The tilting head of a welding positioner is a channel of 4 mm steel, and this piece closes one end and carries the pivot and tilt drive there. Seen from the tilt axis, the channel is 174 mm wide inside, its roof is 42 mm above, its inner corners have 4 mm radii and its sides end 9 mm below. A toothed sector with a 70 mm hub bolts on outside: 36 mm spigot, four M6 screws on a 54 mm circle at 45°, and a 6 mm dowel 27 mm straight in front of the axis. It passes on 100 Nm. A motor 78 mm across runs beneath the piece, its centre 73 mm behind and 53 mm below the axis. The yearly need is 400.

The outline has to fill the channel, back the sector's hub and still miss the motor. The motor's top is 14 mm below the axis, so the straight lower edge stops at 9 mm, level with the channel's sides. Only a round lobe of 38 mm radius goes lower. It leaves 8 mm outside the M6 holes and stays 13 mm from the motor.

It is laser-cut from 6 mm S235. The width is 173 mm, which leaves 0.5 mm each side for fitting before welding, and the 5 mm upper corners clear the channel's bends.

If the dowel alone carried the 100 Nm, it would see 3.7 kN, a little over 100 MPa on the plate. The clamped screws share that by friction. Since welding distorts the head, the pivot seat is faced and bored afterwards, in line with the other end's, then tapped and reamed.

The model, in CadQuery:

```python
"""Far cheek. From the tilt axis at the outer face, x points forward, y up and z into the head."""

import math
import cadquery as cq

SPOT_FACE = 0.5  # seats on welded plates are faced this deep after welding
FIT_UP = 0.5
TRUNNION_FLANGE_D = 70
TRUNNION_PCD = 54
TRUNNION_SPIGOT = 36
DOWEL_SEAT = 5.98
HEAD_HALF, HEAD_TOP, HEAD_T, HEAD_R, APRON_Z = 91, 46, 4, 4, -9
CHEEK_T = 6
CHEEK_LOBE = 38
CHEEK_SEAT_D = TRUNNION_FLANGE_D + 2


def polar(radius, angle):
    return radius * math.cos(math.radians(angle)), radius * math.sin(math.radians(angle))


def circle_of(diameter, count, start=0):
    return [polar(diameter / 2, start + k * 360 / count) for k in range(count)]


TRUNNION_SCREWS = circle_of(TRUNNION_PCD, 4, 45)
DOWEL_AT = (TRUNNION_PCD / 2, 0)
bottom = APRON_Z

half, top = HEAD_HALF - HEAD_T - FIT_UP, HEAD_TOP - HEAD_T
plate = (
    cq.Workplane("XY")
    .moveTo(0, (bottom + top) / 2)
    .rect(2 * half, top - bottom)
    .extrude(CHEEK_T)
    .edges("|Z and >Y")
    .fillet(HEAD_R + 1)
    .edges("|Z and <Y")
    .fillet(2)
    .union(cq.Workplane("XY").circle(CHEEK_LOBE).extrude(CHEEK_T))
)
plate = (
    plate.cut(cq.Workplane("XY").circle(TRUNNION_SPIGOT / 2).extrude(CHEEK_T))
    .cut(cq.Workplane("XY").pushPoints(TRUNNION_SCREWS).circle(6 / 2).extrude(CHEEK_T))
    .cut(cq.Workplane("XY").pushPoints([DOWEL_AT]).circle(DOWEL_SEAT / 2).extrude(CHEEK_T))
    .cut(cq.Workplane("XY").circle(CHEEK_SEAT_D / 2).extrude(SPOT_FACE))
)

result = plate
```
